Please design the piece that holds a robot's drive wheel by its axle. The axle is 16 mm thick with two flats 14 mm apart, and lies level in a slot in an aluminium carrier. Measure from the axle's centre, in the middle of the carrier. The axle comes in from the wheel's side and ends 14 mm past that middle.

The upper flat is at +7 mm. Beside it the carrier has a channel, 52 mm wide across the axle and 40 mm long along it, with its floor at +6.8 mm. Four M6 threads, 14 mm deep, open in that floor at ±10 mm along the axle and ±16 mm across.

The motor turns the axle with up to 7 N m either way, and the tyre bears 153 N, 50 mm outboard of the carrier's middle. The axle must not rock. Indoor use; 1,600 a year.

The clamp must press on the upper flat and nothing else. A flat plate does that: the flat stands 0.2 mm above the channel's floor, so the screws' force goes into the axle.

The flat is 7.75 mm wide, so holding 7 N m takes at least 7 / 0.00775 = 900 N. The tyre would tip the axle about its inner end, which lies 14 mm from the middle of the screws and 64 mm from the tyre, so keeping it from rocking takes 153 × 64 / 14 = 700 N more. Four M6 screws give far more than both. At 4 kN, the plate bends over the 32 mm between screws with 4,000 × 32 / 4 = 32,000 N mm. At 8 mm thick and 40 mm long its middle section is 427 mm³, which gives 75 MPa. Mild steel S235 bears that, and the gap stays open. The screws need a set torque, though: at a full 8 kN each the plate would yield.

The plate measures 40 × 51 mm, which leaves 0.5 mm on each side of the channel. Four 6.6 mm holes and 4 mm corners complete it. It is laser cut in one pass with no bend or machining, then tumbled and zinc plated.

The part in CadQuery (millimetres):

```python
"""Axle clamp. Its underside lies at z = 0, which is 7 above the axle's centre; x runs along the axle."""

import cadquery as cq

CLEAR = {2: 2.4, 3: 3.4, 4: 4.5, 5: 5.5, 6: 6.6, 8: 9}
BLOCK_W = 40
VALLEY = 52
CLAMP_T = 8
CLAMP_SCREW = (10, 16)


def quad(x, y, u=0, v=0):
    return [(u + a * x, v + b * y) for a in (1, -1) for b in (1, -1)]


size = (BLOCK_W, VALLEY - 1)
thick = CLAMP_T
screws = quad(*CLAMP_SCREW)

plate = (
    cq.Workplane("XY")
    .rect(*size)
    .extrude(thick)
    .edges("|Z")
    .fillet(4)
    .faces(">Z")
    .workplane(origin=(0, 0, thick))
    .pushPoints(screws)
    .hole(CLEAR[6])
)

result = plate
```
